This is the hard inner end of a survey drone's detachable foam wing: it meets the fuselage fitting, is caught by two hooks and holds the wing's half of a D-sub connector. From centreline, nose and ground, the meeting face is at 106 mm, where the section has a 294 mm chord and is 36 mm thick; the foam starts at 126 with a 5 mm spigot, but runs right to the face behind y 484. Spar sleeves of 14 and 12 mm pass through at y 318 and 449, z 145, the connector is at y 360, z 143 with screws 33.3 mm apart, and the hooks rise 4.4 mm at y 291 and 427, with 9.6 mm necks ending 6 mm below the top, 5.6 mm buttons that show there, and barbs 2 mm high, 1.7 mm beyond the face. The fuselage's gate stub is at y 402, z 143, and its 7 mm hole for this part's own stub at y 390, z 143; someone may lift the aircraft by this wing (57 N), it stands in sun, and 2,000 a year are wanted.

I make it a shallow cup, open toward the foam, that slips over the spigot and is glued to it and to both sleeves. It is injection moulded in ASA for the sun, with a 1.5 mm face and side walls that thicken for draft from 1.5 mm at the rim to 2.0 to 2.4 mm at the face, and continues the wing's section for 20 mm.

The catch sets the face. Each slot is 9.9 mm wide where the neck enters and 6.4 mm above it, and the shoulders between hold the barb. A 9.6 mm barb bears on 3.2 mm of width and 2 mm of height, so half of 57 N gives about 4.5 MPa of bearing pressure. Bending of the shoulders' free corners governs: each takes 14.25 N on a 1.5 mm wall, at most 3 × 14.25 / 1.5² = 19 MPa, about half of the 40 MPa that ASA bears. The 6.4 mm slots run on through the top skin for 9.5 mm, so that the buttons show.

Bosses hold the sleeves with up to 0.4 mm for glue, and a web ties the rear one to the upper wall. The connector sits 4.25 mm back from the face. A 7 mm hole clears the other side's gate stub. This part's own gate goes on the face at y 390, z 143, where the fuselage's hole clears its stub.

The model, in CadQuery:

```python
"""Right root rib."""

import math
import cadquery as cq

WING = [(106, 249, 135, 543, 135, 36), (470, 254, 139, 517, 141, 31), (720, 265, 142, 499, 145, 27), (800, 272, 143, 493, 147, 26), (860, 284, 145, 488, 149, 23),
        (910, 304, 149, 484, 154, 18), (945, 333, 154, 483, 160, 14), (965, 366, 159, 484, 164, 10), (976, 410, 164, 485, 167, 6), (980, 455, 167, 483, 168, 3)]
CAMBER = 0.27  # share of the thickness
EDGE = 3  # moulded trailing edges
DRAFT = 0.75
ROOT_X, RIB_X, RIB_END, SPIGOT, SHELL = 106, 126, 484, 5, 1.5
SPAR_Z = 145
SPARS = [(318, 12, 590, 14, 760), (449, 10, 505, 12, 470)]
HOOK_Y, HOOK_WINDOW, HOOK_BUTTON = (291, 427), (9.5, 6.4), (6, 5.6, 2)  # the rib's window; length and width of the button, and how far it stands proud
HOOK_W = 9.6
HOOK_NECK = (-8.5, -6)
HOOK_TRAVEL = 4.4
PLUG_Y, PLUG_Z, PLUG_HOLES, PLUG_SEAT = 360, 143, 33.3, 4.25  # D-sub shell A with 7W2 contacts
PLUG_CUTOUT = (28.8, 11.4)
SADDLE_GATE = (402, PLUG_Z)
GATE_RELIEF = 7
PILOT_HOLE = 1.7


def across(x):
    return cq.Workplane("YZ", origin=(x, 0, 0))


def level(z):
    return cq.Workplane("XY", origin=(0, 0, z))


def rect(plane, u0, u1, v0, v1):
    return plane.moveTo((u0 + u1) / 2, (v0 + v1) / 2).rect(u1 - u0, v1 - v0)


def pad(plane, w, h, r, at):
    return plane.center(*at).placeSketch(cq.Sketch().rect(w, h).vertices().fillet(r))


def discs(plane, d, at):
    return plane.pushPoints(at).circle(d / 2)


def faired(rows, count, sizes):
    """Rows along monotone cubic curves through the given ones, closer together at both ends; the first `sizes` columns are lengths."""
    steps = [math.hypot(b[0] - a[0], max(abs(v - u) for u, v in zip(a[1:sizes], b[1:sizes]))) for a, b in zip(rows, rows[1:])]
    rates = [[(v - u) / h for u, v in zip(a, b)] for a, b, h in zip(rows, rows[1:], steps)]
    slopes = [rates[0], *([3 * (g + h) / ((2 * h + g) / p + (h + 2 * g) / q) if p * q > 0 else 0 for p, q in zip(a, b)]
                          for a, b, g, h in zip(rates, rates[1:], steps, steps[1:])), rates[-1]]
    run, out = [sum(steps[:i]) for i in range(len(steps) + 1)], []
    for i in range(count):
        u = i / (count - 1)
        s = run[-1] * (u - 0.6 * math.sin(2 * math.pi * u) / (2 * math.pi))  # closer together at both ends
        k = min(sum(r <= s for r in run) - 1, len(steps) - 1)
        t, h = (s - run[k]) / steps[k], steps[k]
        out.append(tuple((1 + 2 * t) * (1 - t) ** 2 * a + t * (1 - t) ** 2 * h * p + t * t * (3 - 2 * t) * b + t * t * (t - 1) * h * q
                         for a, b, p, q in zip(rows[k], rows[k + 1], slopes[k], slopes[k + 1])))
    return out


def profile(u, thick, camber):
    """Height of the mean line and half thickness of a four-digit aerofoil, at the share u of its chord."""
    u = min(u, 1)
    half = 5 * thick * (0.2969 * u ** 0.5 - 0.126 * u - 0.3516 * u ** 2 + 0.2843 * u ** 3 - 0.1036 * u ** 4) + u * EDGE / 2
    return camber * thick * (1 - ((u - 0.4) / (0.4 if u < 0.4 else 0.6)) ** 2), half


def aerofoil(x, nose_y, nose_z, tail_y, tail_z, thick, camber, grow=(0, 0, 0), end=None):
    """A section across x, grown at the nose, above and below, and cut off square at y = end."""
    chord, points = tail_y - nose_y, []
    for k in range(-10, 11):
        u = (k / 10) ** 2 * ((end or tail_y) - nose_y) / chord
        mean, half = profile(u, thick, camber)
        lean = math.atan2(max(profile(u + 1e-6, thick, camber)[1] - half, 0), 1e-6 * chord) if k else math.pi / 2
        out = grow[0] * math.sin(lean) ** 2 + grow[1 if k > 0 else 2] * math.cos(lean) ** 2
        points.append(cq.Vector(x, nose_y + u * chord - out * math.sin(lean),
                                nose_z + u * (tail_z - nose_z) + mean + math.copysign(1, k) * (half + out * math.cos(lean))))
    return cq.Wire.assembleEdges([cq.Edge.makeSpline(points, parameters=[float(i) for i in range(21)]), cq.Edge.makeLine(points[-1], points[0])])


def row_at(rows, place):
    k = max(min(sum(r[0] <= place for r in rows), len(rows) - 1), 1)
    t = (place - rows[k - 1][0]) / (rows[k][0] - rows[k - 1][0])
    return tuple(a + t * (b - a) for a, b in zip(rows[k - 1], rows[k]))


WING_ROWS = [(*r, CAMBER) for r in faired(WING, 26, 5)]


def skin_z(rows, x, y, side):
    """Height of a panel's upper face (side 1), mean line (0) or lower face (-1)."""
    _, nose_y, nose_z, tail_y, tail_z, thick, camber = row_at(rows, x)
    u = (y - nose_y) / (tail_y - nose_y)
    mean, half = profile(u, thick, camber)
    return nose_z + u * (tail_z - nose_z) + mean + side * half


def rib_skin(rows, root, rim, end, wall=0.0):
    """A root rib, or the room `wall` inside it, which widens toward the open rim."""
    section, lean = row_at(rows, rim), 0.015 * (rim - root)
    if not wall:
        sections = [aerofoil(*rows[0], (lean,) * 3, end), aerofoil(*section, (0, 0, 0), end - lean)]
    else:
        sections = [aerofoil(root + wall, *section[1:], (-wall - lean,) * 3, end - wall - 2 * lean),
                    aerofoil(rim + 1, *section[1:], (-wall,) * 3, end - wall - lean)]
    return cq.Workplane(obj=cq.Solid.makeLoft(sections))


HOOK_TOPS = [(y, round(skin_z(WING_ROWS, ROOT_X, y, 1), 1)) for y in HOOK_Y]
PLUG_SCREWS = [(PLUG_Y + s * PLUG_HOLES / 2, PLUG_Z) for s in (-1, 1)]


def plug_well():
    """The seat of a root plug behind the root face, and its hollow."""
    at = (PLUG_Y, PLUG_Z)
    seat = (
        pad(across(ROOT_X + 1), 44.4, 17.4, 3, at).extrude(PLUG_SEAT + 1, taper=1)
        .union(discs(across(ROOT_X + PLUG_SEAT), 4.8, PLUG_SCREWS).extrude(7, taper=1))
    )
    hollow = (
        pad(across(ROOT_X), 40.4, 13.4, 1, at).extrude(PLUG_SEAT, taper=1)
        .union(pad(across(ROOT_X), *PLUG_CUTOUT, 1, at).extrude(PLUG_SEAT + 3))
        .union(pad(across(ROOT_X + PLUG_SEAT + 3), *PLUG_CUTOUT, 1, at).extrude(5, taper=-0.6))
        .union(discs(across(ROOT_X), PILOT_HOLE, PLUG_SCREWS).extrude(PLUG_SEAT + 8))
    )
    return seat, hollow


def hook_slot(y, z):
    """The way of a hook through a root wall: wide for the neck, and narrow above it for the button. The shoulders between are the catch."""
    neck = rect(across(ROOT_X), y - HOOK_W / 2 - 0.15, y + HOOK_W / 2 + 0.15, z + HOOK_NECK[0] - HOOK_TRAVEL, z + HOOK_NECK[1]).extrude(SHELL)
    button = rect(across(ROOT_X), y - HOOK_WINDOW[1] / 2, y + HOOK_WINDOW[1] / 2,
                  z + HOOK_NECK[0], z + HOOK_BUTTON[2] - HOOK_TRAVEL + 0.1).extrude(SHELL)
    return neck.union(button)


def hook_window(y, z):
    return rect(level(z - 4.5), ROOT_X - 1, ROOT_X + HOOK_WINDOW[0], y - HOOK_WINDOW[1] / 2, y + HOOK_WINDOW[1] / 2).extrude(60)


def rib_web():
    """Joins the rear sleeve's boss to the rib's upper wall"""
    y = SPARS[1][0]
    return (
        rect(across(ROOT_X + 1), y - 3, y + 5.5, SPAR_Z + 3, SPAR_Z + 15)
        .extrude(RIB_X - SPIGOT - ROOT_X - 1, taper=DRAFT)
        .intersect(rib_skin(WING_ROWS, ROOT_X, RIB_X, RIB_END, SHELL / 2))
    )


def make_left_root_rib():
    seat, hollow = plug_well()
    rib = (
        rib_skin(WING_ROWS, ROOT_X, RIB_X, RIB_END)
        .cut(rib_skin(WING_ROWS, ROOT_X, RIB_X, RIB_END, SHELL))
        .union(seat)
        .union(rib_web())
    )
    for y, _, _, sleeve, _ in SPARS:
        boss = discs(across(ROOT_X + 1), sleeve + 4.2, [(y, SPAR_Z)]).extrude(RIB_X - SPIGOT - ROOT_X - 1, taper=DRAFT)
        bore = discs(across(RIB_X - SPIGOT), sleeve + 0.4, [(y, SPAR_Z)]).extrude(ROOT_X + SPIGOT - RIB_X, taper=0.6)
        rib = rib.union(boss).cut(bore)
    rib = rib.cut(hollow)
    for y, z in HOOK_TOPS:
        rib = rib.cut(hook_window(y, z)).cut(hook_slot(y, z))
    return rib.cut(discs(across(ROOT_X), GATE_RELIEF, [SADDLE_GATE]).extrude(SHELL))


result = make_left_root_rib().mirror("YZ")
```
